One half of a dredging auger is a screw blade on a tube 60.3 mm across and 333 mm long. Seen from the motor end it turns anticlockwise, and it has to move silt toward the motor. Design the blade section of which five, end to end, fill this tube; the middle of the plate starts and ends 4 mm from the tube's ends. The hood round it has an inner radius of 143 mm. The auger works at 400 N m in silt, gravel and fresh water, and a jam is cut off at 470 N m. The yearly need is 250.

Five half turns at a pitch of 130 mm cover 325 mm of the tube. The direction of turning and feed asks for a left-hand screw.

A section of just under half a turn goes over the tube from the side, so sections can be fitted, or replaced, one by one. I laser-cut a flat ring segment from 12.7 mm 304, press it to shape and mill a flat on each end. It turns 179.2 degrees; the missing 0.8 leaves a root gap for the weld to the next one. The bore clears the tube by 0.2 mm all round.

The outer radius is 115 mm, which leaves 28 mm to the hood.

In even silt the torque is shared along the blade. A single stone at the rim can take it all: 470 / 0.115 = 4.1 kN round the axis and, with friction, about 7.5 kN along it. The rim has no stiffener, and in 4.76 mm plate it bends before the jam is cut off: a flat plate of this size, with a yield strength of 210 N/mm², folds along a line beside the tube, 222 mm long and 85 mm from the rim, at 210 x 222 x 4.76² / 4 / 85 = 3.1 kN. The twist stiffens it, but I don't count on that to make up more than half the load. At the blade's two free ends the line is only half as long, 111 mm, and that plate folds at 1.6 kN. So the plate is 12.7 mm thick, which folds at 22 kN, and at the free ends at 210 x 111 x 12.7² / 4 / 85 = 11 kN. With square ends, the root of so thick a plate stands up to 3.7 mm out over the tube's ends. The flats, square to the axis, cut it off level with them, and the middle of the plate keeps its 4 mm. They thin only the first 5 mm of the 111 mm line. All five sections are alike, and at the seams between them the flats are bevels for the weld. I have asked the designer of the wiper, which is welded to the last section, to make it 5 mm narrower: 32.5 mm instead of 37.5. The thicker blade is to be tested.

The model, in build123d:

```python
"""Right flight."""

from functools import cache
from math import hypot, pi
from build123d import *

T13 = 12.7
PIPE_D = 60.325
SLEEVE_D = PIPE_D
FLIGHT_R = 115
FLIGHT_PITCH = 130
FLIGHT_START = 4  # from the tube's end to the middle of the plate
FLIGHT_T, FLIGHT_BORE, FLIGHT_TURN = T13, SLEEVE_D / 2 + 0.2, 179.2  # half a turn, less the root gap of the seam


def helicoid(r0, r1, hand, turn=FLIGHT_TURN, under=None, over=None):
    """A screw surface about z, FLIGHT_T thick square to itself. under or over gives instead the block that lies against it on that side."""
    radii = [r0 + (r1 - r0) * k / 4 for k in range(5)]
    half = [FLIGHT_T / 2 * hypot(1, FLIGHT_PITCH / (2 * pi * r)) for r in radii]
    low = [(r, -under if under else h if over else -h) for r, h in zip(radii, half)]
    high = [(r, over if over else -h if under else h) for r, h in zip(radii, half)]
    with BuildPart() as part:
        with BuildSketch(Plane.XZ):
            with BuildLine():
                Spline(low)
                Spline(high)
                Line(low[0], high[0])
                Line(low[-1], high[-1])
            make_face()
        sweep(path=Edge.make_helix(FLIGHT_PITCH, FLIGHT_PITCH * turn / 360, r1, lefthand=hand < 0), is_frenet=True)
    return part.part


@cache
def make_right_flight():
    """A flat at each end keeps the root on the tube; at a seam it is a bevel for the weld."""
    with BuildPart() as part:
        add(helicoid(FLIGHT_BORE, FLIGHT_R, -1))
        with Locations((0, 0, FLIGHT_PITCH / 4)):
            Box(3 * FLIGHT_R, 3 * FLIGHT_R, FLIGHT_PITCH / 2 + 2 * FLIGHT_START, mode=Mode.INTERSECT)
    return part.part


result = make_right_flight()
```
